A reel knob runs on two ball bearings and must have 0.05 to 0.2 mm of end play. As made, without any adjustment, knobs come out between 0.15 and 0.69 mm. I want one small piece, fitted in whatever number each knob needs, to bring all of them into range.

It sits between a shaft shoulder, 5.4 mm across, and the inner ring of the first bearing, which is 4 mm inside and 5.0 mm outside. The bearing's outer ring begins at 6.2 mm and turns, so keep off it. The shaft is 3.99 mm, and a radius at the shoulder's foot swells it to 4.4 mm.

The axial load is only a light push from the fingers. Salt water can reach it. Allow for two per knob, 60,000 a year.

The allowed play is a band 0.15 mm wide, so a step of 0.1 mm always lands inside it. One shim turns 0.15 mm into 0.05 mm, and five turn 0.69 mm into 0.19 mm. A single thickness therefore serves every knob, and the assembler has only one kind to stock.

The hole is 4.4 mm, where the radius at the shoulder ends, so a centred shim lies flat. The outside is 5.4 mm, the same as the shoulder. It bears on the inner ring from 4.4 mm out to its 5.0 mm edge, and stays clear of the outer ring even when it sits off centre.

I stamp it from stainless 304 strip, which resists the salt and comes rolled to thickness. The web is 0.5 mm wide, five times the thickness, so it punches cleanly. Tumbling takes off the burr, which would otherwise add to the stack.

CAD program (CadQuery, mm):

```python
"""Shim."""

import cadquery as cq

SHIM = (4.4, 5.4, 0.1)


def ring(bore, outside, thickness):
    return cq.Workplane("XY").circle(outside / 2).circle(bore / 2).extrude(thickness)


result = ring(*SHIM)
```
